This is the pressure shell of a 3/4 inch gate valve, welded between two 26.7 mm pipes whose sockets must be 27.05 to 27.6 mm across and at least 12.7 mm deep, within 105 mm end to end. Measured from the crossing of pipe and stem axes, it takes a bonnet with an M36 x 1.5 spigot 11 mm long, landing and seal welded at 42 mm height on a 51 mm neck; two seat rings with 18.06 mm shanks, whose 22 mm collars shoulder 13 mm out and whose tails are rolled outwards between 17.5 and 19 mm; and a wedge 24 mm across, its foot at -10 mm, with 7.6 mm round-edged ribs centred 12 mm either side, down to -2 mm. It holds 204 bar on test with no wall under 4.8 mm, carries steam at 300 °C, and 20,000 are needed a year.

At 20,000 a year a die pays, so I drop forge the body solid in S355, parted through both axes. Its round sections leave the die freely, with 3 mm blends where the pipe ends meet the bowl.

It is 92 mm long, with sockets 27.2 mm across and 13 mm deep. The run is bored 18 mm, which gives the rings 0.06 mm of interference, and opens to 19 mm behind them so their tails can be rolled out.

A 25 mm chamber leaves the wedge 0.5 mm a side. Two 8 mm channels drilled from the neck guide its ribs with 0.2 mm a side and run 3 mm below them, so the wedge can sink as it wears. The thinnest wall, 5.3 mm, is beside these channels; at test it sees about 20.4 x 16 / 5.3 = 62 MPa.

The neck has a relief under its thread for the tool, and a 3 mm bevel for the weld. The outside is phosphated.

The part in FreeCAD (millimetres):

```python
"""Body."""

import FreeCAD as App
import Part
from FreeCAD import Vector
from math import radians, tan

axis_height = 25
blend = 3
spare = 6  # how far the unfaced forms run on past a machined end
length, end_d, end_chamfer = 92, 40, 1
socket_d, socket_depth = 27.2, 13  # ASME B16.11 socket for 3/4 inch pipe
neck_d, neck_z, joint_z = 51, 24, 42
bowl_rows = [  # half length, half width and height of the bowl under the neck
    (neck_d / 2, neck_d / 2, neck_z), (25.2, 25.2, 21), (23.7, 23.7, 18), (22.4, 22.4, 15), (22, 22, 12),
    (22, 22, 8.5), (22.5, 22, 4), (24.5, 22, -2), (28.5, 21, -7), (33, 19.3, -12),
    (35, 17, -16), (32, 13.8, -19.5), (25, 10.5, -22), (15, 6.2, -24), (0, 0, -axis_height)]
run_d = 18  # bore that takes the seat rings
recess_d, recess_x = 22.5, 13  # shoulders behind the seat rings
chamber_d, chamber_z = 25, -12
channel_d, channel_y, channel_z = 8, 12, -5  # guides for the wedge
joint_d = 36
joint_depth = 13
joint_relief = 3
weld_vee = 3
seat_end_x = 19
roll_x, roll = 17.5, 0.5  # each ring's tail is rolled out into a cone in the body


def spline(points, start, end):
    """A cubic spline through the points, with the given derivatives by chord length at its ends."""
    spans = [p.distanceToPoint(q) for p, q in zip(points, points[1:])]
    slopes = [start] + [Vector() for _ in points[2:]] + [end]
    # equal curvature on both sides of each inner point; every pass at least halves the error
    for _ in range(60):
        for i in range(1, len(points) - 1):
            a, b = spans[i - 1], spans[i]
            slopes[i] = ((points[i] - points[i - 1]) * (3 * b / a) + (points[i + 1] - points[i]) * (3 * a / b)
                         - slopes[i - 1] * b - slopes[i + 1] * a) * (0.5 / (a + b))
    poles, knots = [points[0]], [0.0]
    for i, span in enumerate(spans):
        poles += [points[i] + slopes[i] * (span / 3), points[i + 1] - slopes[i + 1] * (span / 3), points[i + 1]]
        knots.append(knots[-1] + span)
    curve = Part.BSplineCurve()
    curve.buildFromPolesMultsKnots(poles, [4] + [3] * (len(points) - 2) + [4], knots, False, 3)
    return curve


def revolved(points, axis):
    """The solid that a closed outline in the XZ plane sweeps about an axis through the origin."""
    outline = Part.makePolygon([Vector(px, 0, pz) for px, pz in points + points[:1]])
    return Part.Face(outline).revolve(Vector(0, 0, 0), axis, 360)


def body_form():
    """The body's forged outside, before its three ends are faced."""
    sizes = spline([Vector(*row) for row in bowl_rows], Vector(0, 0, -1), Vector(-12 / 13, -5 / 13, 0))
    sections = [Part.Wire(Part.Ellipse(Vector(0, 0, s.z), max(s.x, s.y), s.y).toShape())
                for s in sizes.discretize(Number=31)[:30]]
    # the bowl closes in a point
    bowl = Part.makeLoft(sections + [Part.Vertex(0, 0, -axis_height)], True, False, False, 8)
    run_length = length + 2 * spare
    run = Part.makeCylinder(end_d / 2, run_length, Vector(0, 0, -run_length / 2))
    run = run.rotated(Vector(0, 0, 0), Vector(0, 1, 0), 90)
    neck = Part.makeCylinder(neck_d / 2, joint_z + spare - neck_z, Vector(0, 0, neck_z))
    form = bowl.fuse(run)
    seams = [edge for face in form.Faces if isinstance(face.Surface, Part.Cylinder)
             for edge in face.Edges if not isinstance(edge.Curve, (Part.Line, Part.Circle))]
    return form.makeFillet(blend, seams).fuse(neck)


# end face, socket, bore and the seat ring's recess
x, r = length / 2, end_d / 2
half = [(x + spare, 0), (x + spare, r + 1), (x - end_chamfer - 1, r + 1), (x, r - end_chamfer),
        (x, socket_d / 2 + 0.5), (x - 0.5, socket_d / 2), (x - socket_depth, socket_d / 2),
        (x - socket_depth, run_d / 2 + roll), (seat_end_x, run_d / 2 + roll), (roll_x, run_d / 2),
        (recess_x, run_d / 2), (recess_x, recess_d / 2)]
ends = revolved(half + [(-px, pz) for px, pz in reversed(half)], Vector(1, 0, 0))

# weld bevel, bonnet thread with its relief, and chamber
r, t, floor = neck_d / 2, joint_d / 2, joint_z - joint_depth
chamber = revolved(
    [(0, chamber_z - chamber_d / 2 * tan(radians(20))), (chamber_d / 2, chamber_z), (chamber_d / 2, floor),
     (t + 0.25, floor), (t + 0.25, floor + joint_relief), (t, floor + joint_relief), (t, joint_z),
     (r - weld_vee, joint_z), (r + 1, joint_z - weld_vee - 1), (r + 1, joint_z + spare + 1),
     (0, joint_z + spare + 1)],
    Vector(0, 0, 1))

channel = revolved(
    [(0, -channel_d / 2 * tan(radians(31))), (channel_d / 2, 0),
     (channel_d / 2, joint_z - channel_z), (0, joint_z - channel_z)],
    Vector(0, 0, 1))
channel = channel.translated(Vector(-channel_y, 0, channel_z))

body = (
    body_form()
    .cut(ends)
    .cut(chamber)
    .cut(channel.rotated(Vector(0, 0, 0), Vector(0, 0, 1), -90))
    .cut(channel.rotated(Vector(0, 0, 0), Vector(0, 0, 1), 90))
)

result = body
Part.show(result)
```
